Maintenance staff must be able to lift a solenoid valve out of a crowded equipment box from above, without removing the deck it stands on. Design the piece between valve and deck. Origin: centre of the valve's base on the deck surface.

- Valve base 25 mm (x) × 42 mm (y), with two M4 threads 9 mm deep in its underside at (0, ±12).
- The deck has fixed M4 nuts at (12.5, ±30), and 10 mm holes below the valve's two threads.
- Tube fittings leave the valve at both y ends, on x = 0, above the deck.
- Neighbouring units leave x −14 to +20 free.
- Valve and fittings weigh 0.2 kg; shipping shocks reach 2 g.
- Dry air up to 60 °C.
- M4 × 10 pan-head screws are stocked.
- 100 a year.

The valve can only be held from below, yet has to come out from above. A flat plate separates the two jobs: two screws fix it under the valve on the bench, and two more hold it to the deck from above. The heads of the first pair drop into the deck's 10 mm holes, so the plate lies flat.

It is laser cut from 2.5 mm 5052-H32 aluminium, with no bends and no coating. An M4 × 10 screw then enters the valve by 7.5 mm and stops 1.5 mm short of the thread's end. The load is slight: 4 N about 30 mm up gives roughly 4 MPa across a screw hole.

The outline is 31 × 72 mm. It starts flush with the valve at x −12.5 and ends 6 mm beyond the deck screws, at x 18.5, inside the free strip. All four holes are 4.5 mm, and the corners are rounded to 2 mm.

CAD program (FreeCAD, mm):

```python
"""Valve foot."""

import FreeCAD as App
import Part
from FreeCAD import Vector

CORNER_R, EDGE = 2, 6  # outer corners, and metal beyond a screw
CLEAR = {2: 2.4, 3: 3.4, 4: 4.5}  # ISO 273
ALU = 2.5
VALVE_L = 25
VALVE_HOLES = [Vector(0, -12, 0), Vector(0, 12, 0)]
VALVE_FOOT_HOLES = [Vector(12.5, -30, 0), Vector(12.5, 30, 0)]  # the valve comes out from above, on its foot

screw = VALVE_FOOT_HOLES[1]
length = VALVE_L / 2 + screw.x + EDGE
width = 2 * (screw.y + EDGE)
plate = Part.makeBox(length, width, ALU, Vector(-VALVE_L / 2, -width / 2, 0))
corners = [e for e in plate.Edges if e.BoundBox.ZLength > ALU / 2]
plate = plate.makeFillet(CORNER_R, corners)

holes = [Part.makeCylinder(CLEAR[4] / 2, ALU + 2, p - Vector(0, 0, 1)) for p in VALVE_HOLES + VALVE_FOOT_HOLES]
result = plate.cut(holes)
Part.show(result)
```
